- Job: carries the two front casters of a restaurant delivery robot and ties them to its chassis plate. Datum: the part's centre, on its underside; x across, y to the rear.
- Casters: bought, top plates 60 × 60 mm, four 6.2 mm holes on a 48 mm square, centred at x = ±117, y = 0, bolted up from below. The wheel's contact trails the swivel by 23 mm in any direction.
- Chassis: four 16 mm spacers below, at (±34, ±21), each with an M6 screw passing down through this part.
- Sensor posts: three M4 studs, 5.5 mm long, entering from above at (±48, −25) and (0, 20).
- Front cover: two ribs end at x = ±62, y = −33.6. Kicks on them must go into this part.
- Load: up to 360 N on one caster.
- Indoors, wet mopping. 4,000 a year.

The worst moment comes with the caster trailing outward: its contact is then 140 mm from the centre and 106 mm outside the spacers, so 360 N gives 38 N m. I use a flat plate, 304 × 66 mm, laser-cut from 6.35 mm S235. Across the spacer holes 52.8 mm of width is left, and the stress is 38,200 / (52.8 × 6.35² / 6) = 108 MPa, under half of yield. In 4.76 mm sheet it would be 192 MPa, too close for a caster that hits door strips.

The thickness also takes threads. Eight M6 holes for the casters and three M4 holes for the sensor posts are tapped straight into it, so no nuts are needed above. The four spacer holes are 6.6 mm clearance. The straight front edge, at y = −33, stands 0.6 mm behind the cover's ribs and catches them in a kick. Corners have a 10 mm radius. Powder coating keeps off mop water.

The part in OpenSCAD (millimetres):

```openscad
// Caster beam.

$fn = 96;

PLATE = 6.35;
CLEAR_M6 = 6.6;  // ISO 273 clearance hole
SIDES = [1, -1];
CASTER_HOLES = 48;
CASTERS = [for (s = SIDES) [s * 117, -191]];
BEAM_Y = CASTERS[0].y;
BEAM_SPACERS = [for (s = SIDES, t = SIDES) [s * 34, t * 21]];
BEAM = [304, 66];
BEAM_CORNER = 10;
LIDAR_POSTS = [[48, -216], [-48, -216], [0, -171]];

function grid(at, size) =
    [for (s = SIDES, t = SIDES) at + [s * size.x, t * size.y] / 2];

module holes(points, d) {
    for (p = points) translate(p) circle(d = d);
}

module caster_holes(x) {
    holes(grid([x, 0], [CASTER_HOLES, CASTER_HOLES]), 6);
}

module beam() {
    linear_extrude(PLATE) difference() {
        offset(r = BEAM_CORNER)
            square(BEAM - 2 * [BEAM_CORNER, BEAM_CORNER], center = true);

        for (c = CASTERS) caster_holes(c.x);
        holes(BEAM_SPACERS, CLEAR_M6);
        translate([0, -BEAM_Y]) holes(LIDAR_POSTS, 4);
    }
}

beam();
```
